Design the front half of a toy robot's head, which a child turns by hand through 15° each way and which must stay where it is left. Datum is the neck's axis at the top of the trunk's wall. That wall is 2 mm thick, is split through the neck's axis, and has a 21.8 mm bore; a 19 x 1.5 mm O-ring is to give the friction. Under it two stop ribs stand 7.4 mm either side of the middle, from 14 mm ahead of the axis. The rear half meets this one in the plane of the axis, and its two 2.6 mm screws arrive on the middle line at 4.6 and 68 mm up, through sockets 0.8 mm deep that take the ends of this half's posts. Ear plugs of 25 mm sit in the seam at 37.5 mm, and the ears' 28 mm rims rest on the shell 34.4 mm either side of the middle. A 40.6 x 22 mm board of lights, centred at 39 mm, shines forward; its carrier's feet are 27 mm either side and 13.6 mm ahead of the axis. A face panel of about 46 x 60 mm covers it. The leads to the lights, and to a loudspeaker in the rear half, come up through the neck. Yearly need: 100,000.

Because the seam runs through the neck's axis, half the neck can be moulded on this shell, and everything inside draws straight. The material is ABS, 2 mm thick.

The half journal is 21.5 mm across, with a groove down to 19.2 mm. That leaves 1.3 mm for the 1.5 mm O-ring, a squeeze of 13%. A 27 mm flange below the trunk's wall keeps the head on once the trunk closes round it. From the flange a lug 6 mm wide reaches 17.5 mm from the axis and meets the stop ribs. A small ramp under it leads the O-ring over.

The face panel gets a recess 1 mm deep, and behind it an opening of about 42 x 32 mm, larger than the board of lights. Two 5.4 mm posts carry the lights' feet, and two more on the middle line take the screws of the rear half. The ears' plugs have half-round notches in the seam.

The part in CadQuery (millimetres):

```python
"""Head front. The neck's axis is x = y = 0, the top of the trunk's wall lies at z = 326, and the face looks toward -y."""

import math
import cadquery as cq


def both(half):
    """An outline that is symmetric about a = 0, from its half with a >= 0."""
    return [*half, *[(-p[0], *p[1:]) for p in reversed(half) if p[0]]]


def rect(a0, a1, b0, b1, r=0):
    return [(a0, b0, r), (a1, b0, r), (a1, b1, r), (a0, b1, r)]


WALL, DRAFT, POST_DRAFT, RIB_DRAFT = 2.0, 1.0, 0.75, 0.6
PILOT = 2.15
PILOT_DEEP = 14
POST = 5.4
SOCKET = 0.8
HEAD_ROWS = [(330.5, 20, 19, 16.5), (333, 26, 24.8, 21.3), (338, 31.2, 30.7, 27), (347, 34.8, 35.3, 32), (358, 36, 36.7, 34), (370, 35.8, 36, 34.5), (381.5, 32.5, 32.7, 32.5),
             (389.5, 27.3, 27.5, 27.8), (396.5, 18.3, 18.3, 19.3), (400.3, 9.5, 9.5, 10), (401.6, 2.5, 2.5, 2.7)]
VISOR = [(21.3, 326), (23.2, 362, 150), (23, 387.5, 11), (0, 391.3, 70)]
VISOR_BACK = -20
VISOR_RECESS = 1
EYE_WINDOW = rect(-21.3, 21.3, 349, 381, 5)
EAR_Z = 363.5
EAR_PLUG = 25
EAR_SEAT = 34.4
HEAD_SCREWS = [(0, 394), (0, 330.6)]
NECK_D = 28
NECK_JOURNAL = 21.5
NECK_GROOVE = 19.2
NECK_RING_Z = 325
NECK_LUG, NECK_LUG_REACH, NECK_END = 3, 17.5, 316.5  # half width and reach of the stop lug, and the tip of the cone that opens the O-ring
EYE_Z = 365
MASK_SEAT = -13.6
MASK_SCREW = 27


def tan(degrees):
    return math.tan(math.radians(degrees))


def outline(corners, y, grow=0):
    """A closed wire across the y axis through corners (x, z) or (x, z, radius), moved outward by grow."""
    flat = [cq.Vector(c[0], c[1], 0) for c in corners]
    turn = math.copysign(1, sum(p.cross(q).z for p, q in zip(flat, flat[1:] + flat[:1])))
    runs = []
    for k, corner in enumerate(flat):
        come = (corner - flat[k - 1]).normalized()
        go = (flat[(k + 1) % len(flat)] - corner).normalized()
        p = corner + cq.Vector(come.y + go.y, -come.x - go.x, 0) * (turn * grow / (1 + come.dot(go)))
        if len(corners[k]) > 2 and corners[k][2]:
            r = max(corners[k][2] + grow * math.copysign(1, turn * come.cross(go).z), 0.1)
            half = math.acos(come.dot(go)) / 2
            runs.append([p - come * (r * math.tan(half)), p + (go - come).normalized() * (r * (1 / math.cos(half) - 1)), p + go * (r * math.tan(half))])
        else:
            runs.append([p])
    runs = [[cq.Vector(p.x, y, p.y) for p in run] for run in runs]
    edges = []
    for run, after in zip(runs, runs[1:] + runs[:1]):
        if len(run) > 1:
            edges.append(cq.Edge.makeThreePointArc(*run))
        edges.append(cq.Edge.makeLine(run[-1], after[0]))
    return cq.Wire.assembleEdges(edges)


def pad(corners, y0, y1, draft=DRAFT):
    """The outline extruded from y0 to y1; it narrows on the way by the draft, or widens if that is negative."""
    wires = [outline(corners, y0), outline(corners, y1, -abs(y1 - y0) * tan(draft))]
    return cq.Workplane(obj=cq.Solid.makeLoft(wires, True))


def beyond(way):
    """All that lies past the parting plane y = 0, in the direction way."""
    return cq.Workplane("XY").box(1000, 500, 1000).translate((0, way * 250, 0))


def oval(a0, a1, high, full=2.0):
    """Half a superellipse from a0 to a1 as points (a, height); its ends lean in for draft."""
    points = []
    for k in range(13):
        c, s = -math.cos(k * math.pi / 12), math.sin(k * math.pi / 12) if 0 < k < 12 else 0
        r = (abs(c) ** full + s**full) ** (-1 / full)
        points.append(((a0 + a1) / 2 + r * c * ((a1 - a0) / 2 - r * s * high * tan(1.5)), r * s * high))
    return points


def offset(net, grow):
    """The net of a skin moved outward along its normals. Its rims stay in the parting plane, and its end rows stay flat."""
    last, wide = len(net) - 1, len(net[0]) - 1
    moved = []
    for i, row in enumerate(net):
        moved.append([])
        for j, p in enumerate(row):
            normals = [(net[a + 1][b] - net[a][b + 1]).cross(net[a + 1][b + 1] - net[a][b]).normalized()
                       for a in (i - 1, i) for b in (j - 1, j) if 0 <= a < last and 0 <= b < wide]
            n = sum(normals, cq.Vector(0, 0, 0))
            n = cq.Vector(n.x, n.y if 0 < j < wide else 0, n.z).normalized()
            way = n * (len(normals) / sum(n.dot(m) for m in normals))
            if i in (0, last):
                level, end = cq.Vector(n.x, n.y, 0), 1 if i else -1
                way = level * ((way.Length - n.z * end) / level.Length**2) + cq.Vector(0, 0, end)
            moved[-1].append(p + way * grow)
    return moved


def head_skin(grow=0):
    """The front half of the sculpted head, standing on its parting plane. grow thickens it, and both ends take draft."""
    middle, half = (HEAD_ROWS[0][0] + HEAD_ROWS[-1][0]) / 2, (HEAD_ROWS[-1][0] - HEAD_ROWS[0][0]) / 2
    net = [[cq.Vector(a, high, z) for a, high in oval(-wide, wide, front, 2.15)] for z, wide, front, _ in HEAD_ROWS]
    net = offset(net, grow) if grow else net
    guide = net[len(net) // 2]
    pace = [float(sum((guide[k + 1] - guide[k]).Length ** 0.5 for k in range(j))) for j in range(len(guide))]

    def framed(p, s):
        return cq.Vector(p.x, -p.y, p.z - p.y * tan(DRAFT) * (s - middle) / half)

    def leaving(row, a, b):
        """A row's tangent at the rim, between its points a and b. It keeps leaning in, for draft."""
        near = (row[b] - row[a]) * (1 / (pace[b] - pace[a]))
        rise = cq.Vector(0, near.y, 0)
        lean = near - rise
        return rise + lean * (0.5 if lean.Length > rise.Length * tan(3) else 1)

    wires = []
    for row, (s, *_) in zip(net, HEAD_ROWS):
        ways = [framed(leaving(row, 0, 1), s), framed(leaving(row, -2, -1), s)]
        curve = cq.Edge.makeSpline([framed(p, s) for p in row], tangents=ways, parameters=pace, scale=False)
        wires.append(cq.Wire.assembleEdges([curve]))
    faces = [f for f in cq.Solid.makeLoft(wires).Faces() if f.geomType() == "BSPLINE"]

    closers = [cq.Edge.makeLine(framed(row[-1], middle), framed(row[0], middle)) for row in (net[0], net[-1])]
    rim = [e for f in faces for e in f.Edges() if abs(e.positionAt(0.5).y) < 1e-5]
    for edges in ([*wires[0].Edges(), closers[0]], [*wires[-1].Edges(), closers[1]], [*rim, *closers]):
        faces.append(cq.Face.makeFromWires(cq.Wire.assembleEdges(edges)))
    return cq.Workplane(obj=cq.Solid.makeSolid(cq.Shell.makeShell(faces)).fix())


def post(centre, top, length=45, d=POST, bore=PILOT):
    """A post with a pilot hole and its lead-in, for a tapping screw or a pin that comes from +y."""
    foot, lean, deep = top - length, length * tan(POST_DRAFT), PILOT_DEEP
    profile = [(0, foot), (0, top - deep), (bore / 2 - deep * tan(POST_DRAFT), top - deep), (bore / 2, top - 0.3), (bore / 2 + 0.25, top), (d / 2, top), (d / 2 + lean, foot)]
    return (
        cq.Workplane("XY", origin=(centre[0], 0, centre[1]))
        .polyline(profile).close()
        .revolve(360, (0, 0, 0), (0, 1, 0))
    )


def neck():
    """Collar, journal with its O-ring groove, and the flange that the trunk traps, with a cone below it."""
    low, high, journal = NECK_RING_Z - 0.9, NECK_RING_Z + 0.9, NECK_JOURNAL / 2
    profile = [(0, NECK_END - 0.3), (9.2, NECK_END), (NECK_D / 2 - 0.5, 320.9), (NECK_D / 2 - 0.5, 323.1), (journal, 323.3), (journal, low - 0.1), (NECK_GROOVE / 2, low), (NECK_GROOVE / 2, high), (journal, high + 0.1),
               (journal, 326.3), (NECK_D / 2, 326.6), (NECK_D / 2, 332), (0, 332)]
    return cq.Workplane("XZ").polyline(profile).close().revolve(360, (0, 0, 0), (0, 1, 0)).intersect(beyond(-1))


def neck_room():
    profile = [(0, 315), (7.4, 315), (7.5, NECK_END + 0.6), (10.4, 320.4), (7.5, 321.8), (7.5, 328.3), (12, 328.7), (12, 336), (0, 336)]
    return cq.Workplane("XZ").polyline(profile).close().revolve(360, (0, 0, 0), (0, 1, 0))


def ear_hole(side):
    return cq.Workplane("YZ", origin=(side * 26, 0, EAR_Z)).circle((EAR_PLUG + 0.1) / 2).extrude(side * 19)


def ear_seat(side):
    profile = [(0, EAR_SEAT + 1), (EAR_PLUG, EAR_SEAT - 1), (EAR_PLUG, 45), (0, 45)]
    return (
        cq.Workplane("XZ", origin=(0, 0, EAR_Z))
        .polyline([(side * x, -r) for r, x in profile]).close()
        .revolve(360, (0, 0, 0), (1, 0, 0))
    )


screws = [post(at, SOCKET) for at in HEAD_SCREWS]
mask_posts = [post((side * MASK_SCREW, EYE_Z), MASK_SEAT) for side in (1, -1)]

shell = head_skin().union(neck())
shell = shell.union(pad(rect(-NECK_LUG, NECK_LUG, 320.8, 323), -10, -NECK_LUG_REACH))  # neck stop
ramp = (
    cq.Workplane("YZ")
    .polyline([(-9.4, NECK_END + 0.8), (0.2 - NECK_LUG_REACH, 321), (-9.4, 321)]).close()
    .extrude(2, both=True)
    .intersect(pad(rect(-0.9, 0.9, 310, 322), -9, -NECK_LUG_REACH))
)
shell = shell.union(ramp)  # a ramp leads the O-ring over it

# the shell's room, less the posts that stand in it
room = head_skin(-WALL).union(neck_room())
for solid in [*screws, *mask_posts]:
    room = room.cut(solid)
shell = shell.cut(room)

visor = pad(both(VISOR), VISOR_BACK, -45, -RIB_DRAFT)
shell = shell.cut(visor.cut(head_skin(-VISOR_RECESS)))
shell = shell.cut(pad(EYE_WINDOW, -21, -45))
for side in (1, -1):
    shell = shell.cut(ear_hole(side)).cut(ear_seat(side))
for screw in screws:
    shell = shell.union(screw.intersect(beyond(1)))

result = shell
```
